- Grips one straight run of a toothed belt and ties it to a slide.
- Datum: the line through two M3 screws, 8 apart, on the face of a 3 mm steel backing plate, 16 x 19 mm.
- The backing plate reaches from 3 mm on one side of that line to 16 mm on the other.
- Belt: 10 wide, lying 5.5 to 15.5 from the line with its smooth back on the plate. Pitch 2 mm, 0.63 thick between the teeth, teeth 0.7 high.
- Screws: M3 x 12, through clamp and plate into 6 mm deep threads.
- Load: 86 N along the belt, reversing, with vibration.
- The belt must not be cut, and the clamp has to come off for a belt change.
- Yearly need: 800, in a dusty, oily shop.

Friction alone could let the belt creep, so the clamp holds it by its teeth. I mill it from aluminium flat bar, 16 x 19 x 5 mm, to cover the backing plate. Eight grooves at 2 mm pitch, cut with a 1.5 mm ball mill, share the 86 N at about 11 N a tooth.

Both screws lie beside the belt, in a heel 6 mm wide that seats on the plate. The jaw lies 0.5 mm lower than the heel. The belt is 0.63 mm thick between its teeth, so it is squeezed by 0.13 mm and no more, however hard the screws are turned.

Between heel and jaw runs a gap 2.5 mm wide and 1.5 mm deep. It is deeper than the tooth grooves, so each of them can start there in free air. With 5 mm of clamp and 3 mm of plate, 4 mm of each screw is left for the thread.

The part in CadQuery (millimetres):

```python
"""Belt clamp. Screws on y = 0. The heel seats on the backing plate, and the toothed jaw squeezes the belt by 0.13."""

import cadquery as cq

CLEAR = {3: 3.4, 4: 4.5, 5: 5.5, 6: 6.6}
BELT_PITCH = 2
CLAMP_L, CLAMP_H, CLAMP_T, CLAMP_HOLES, CLAMP_HEEL, CLAMP_GAP, CLAMP_JAW, CLAMP_GROOVE = 16, 19, 5, 8, 6, 2.5, 0.5, 1.5
CLAMP_GAP_DEPTH = 1.5
CLAMP_FOOT = 3

CLAMP_GROOVES = [(k + 0.5) * BELT_PITCH - CLAMP_L / 2 for k in range(CLAMP_L // BELT_PITCH)]

jaw = CLAMP_HEEL - CLAMP_FOOT
clamp = (
    cq.Workplane("YZ")
    .polyline([
        (-CLAMP_FOOT, -CLAMP_T),
        (CLAMP_H - CLAMP_FOOT, -CLAMP_T),
        (CLAMP_H - CLAMP_FOOT, -CLAMP_JAW),
        (jaw + CLAMP_GAP, -CLAMP_JAW),
        (jaw + CLAMP_GAP, -CLAMP_GAP_DEPTH),
        (jaw, -CLAMP_GAP_DEPTH),
        (jaw, 0),
        (-CLAMP_FOOT, 0),
    ])
    .close()
    .extrude(CLAMP_L / 2, both=True)
)
grooves = (
    cq.Workplane("XZ", origin=(0, jaw + CLAMP_GAP / 2, -CLAMP_JAW))
    .pushPoints([(x, 0) for x in CLAMP_GROOVES])
    .circle(CLAMP_GROOVE / 2)
    .extrude(-CLAMP_H)
)
clamp = (
    clamp.cut(grooves)
    .faces(">Z")
    .workplane(origin=(0, 0, 0))
    .pushPoints([(-CLAMP_HOLES / 2, 0), (CLAMP_HOLES / 2, 0)])
    .hole(CLEAR[3])
)

result = clamp
```
